This is the mirror of a germicidal fixture: it sends the side and rear UV-C of a 25.5 mm tube forward, and carries everything else. Measured from the middle of its back, the tube's axis lies 33.5 mm up, and a channel 44 mm wide and 532 mm long sits flat on the floor. Openings must match the channel's: keyholes at ±165 mm (4.5 mm slot, 9 mm between end centres, 9 mm head hole at the negative end) and a 10 mm cable entry at −187. At −206 a cable tie is threaded from behind through two slots that span 13.6 mm across and 4 mm along. End walls stand 266.5 mm from the middle. Stay within 140 mm of width, 65 mm of depth and 0.5 kg. The surface is wiped with alcohol, and there is no paint line. 20,000 are needed a year.

A trough catches side radiation that a flat back would miss. Wings at 45° would throw a sideways ray straight ahead, but with a 49 mm floor and 59 mm of rise they span 167 mm. At 62° the ray leaves 34° off straight ahead, and the whole is 126 mm wide and 60 deep.

Polished 430 stainless needs no paint and stands wiping, though it returns only 25 to 30% of UV-C. At 0.5 mm the piece weighs about 0.42 kg; at 0.8 mm it would exceed the limit.

The section is constant, so it is punched flat and roll formed. Four bends and two hems on a press brake, at two strokes a hem, would be 160,000 strokes a year. Each lip ends in a 3.5 mm hem, open by 1 mm, which stiffens the thin edge and hides the cut. The lips run 2 mm past the floor and wings at each end, beside the end walls. A 7 x 14 mm window clears both slots of the tie.

The part in FreeCAD (millimetres):

```python
"""Reflector."""

from math import cos, radians, sin

import FreeCAD as App
import Part
from FreeCAD import Vector

T, R = 0.5, 0.5  # thickness and inside radius
LENGTH, WIDTH, DEPTH, FLOOR_W, WING_ANGLE = 532, 126, 60, 49, 62
HEM = 3.5  # the hems stand open by two thicknesses
LIP_L = 536  # the lips run on over the end plates
wing = radians(WING_ANGLE)
WING = (DEPTH - T - (2 * R + T) * (1 - cos(wing))) / sin(wing)
LIP = (WIDTH - FLOOR_W) / 2 - (2 * R + T) * sin(wing) - WING * cos(wing) - R - T
REFLECTOR = [FLOOR_W / 2, WING_ANGLE, WING, -WING_ANGLE, LIP, -180, HEM]
KEY_X, KEY_HEAD, KEY_SLOT, KEY_L = 165, 9, 4.5, 9  # keyholes for 4 mm screws
ENTRY_X = -187
ENTRY_D = 10
SADDLE_X = -206
WINDOW_L, WINDOW_W = 7, 14  # clears the cable tie's two slots


def folded(runs, t=T, r=R, start=(0, 0), heading=0):
    """The section of a folded sheet, along its middle line."""
    x, y = start
    a = radians(heading)
    left, right = [], []

    def station():
        dx, dy = -sin(a) * t / 2, cos(a) * t / 2
        left.append(Vector(-LIP_L / 2, x + dx, y + dy))
        right.append(Vector(-LIP_L / 2, x - dx, y - dy))

    station()
    for k, size in enumerate(runs):
        for _ in range(2):  # the middle and the end of each run
            if k % 2:
                b = a + radians(size / 2)
                bend = r + t / 2 if size > 0 else -(r + t / 2)
                x += bend * (sin(b) - sin(a))
                y += bend * (cos(a) - cos(b))
                a = b
            else:
                x += size / 2 * cos(a)
                y += size / 2 * sin(a)
            station()

    def side(points):
        edges = []
        for k in range(len(runs)):
            first, middle, last = points[2 * k : 2 * k + 3]
            if k % 2:
                edges.append(Part.Arc(first, middle, last).toShape())
            else:
                edges.append(Part.makeLine(first, last))
        return edges

    section = side(left)
    section.append(Part.makeLine(left[-1], right[-1]))
    section.extend(reversed(side(right)))
    section.append(Part.makeLine(right[0], left[0]))
    return Part.Face(Part.Wire(section))


def keyhole(x):
    x1, x2, r = x - KEY_L / 2, x + KEY_L / 2, KEY_SLOT / 2
    slot = Part.Wire(
        [
            Part.makeLine(Vector(x1, -r, 0), Vector(x2, -r, 0)),
            Part.Arc(Vector(x2, -r, 0), Vector(x2 + r, 0, 0), Vector(x2, r, 0)).toShape(),
            Part.makeLine(Vector(x2, r, 0), Vector(x1, r, 0)),
            Part.makeLine(Vector(x1, r, 0), Vector(x1, -r, 0)),
        ]
    )
    head = Part.makeCylinder(KEY_HEAD / 2, DEPTH, Vector(x1, 0, 0))
    return Part.Face(slot).extrude(Vector(0, 0, DEPTH)).fuse(head)


def block(length, width, x):
    return Part.makeBox(length, width, DEPTH, Vector(x - length / 2, -width / 2, 0))


ends = [
    block(LIP_L - LENGTH, WIDTH - 2 * (LIP + R + T), x) for x in (-LIP_L / 2, LIP_L / 2)
]
entry = Part.makeCylinder(ENTRY_D / 2, DEPTH, Vector(ENTRY_X, 0, 0))
window = block(WINDOW_L, WINDOW_W, SADDLE_X)
uprights = [e for e in window.Edges if abs(e.tangentAt(e.FirstParameter).z) > 0.9]
window = window.makeFillet(0.4, uprights)  # the tie is threaded from behind

half = folded(REFLECTOR, start=(0, T / 2)).extrude(Vector(LIP_L, 0, 0))
reflector = half.fuse(half.mirror(Vector(0, 0, 0), Vector(0, 1, 0))).removeSplitter()
for tool in ends + [keyhole(-KEY_X), keyhole(KEY_X), entry, window]:
    reflector = reflector.cut(tool)

result = reflector.removeSplitter()
Part.show(result)
```
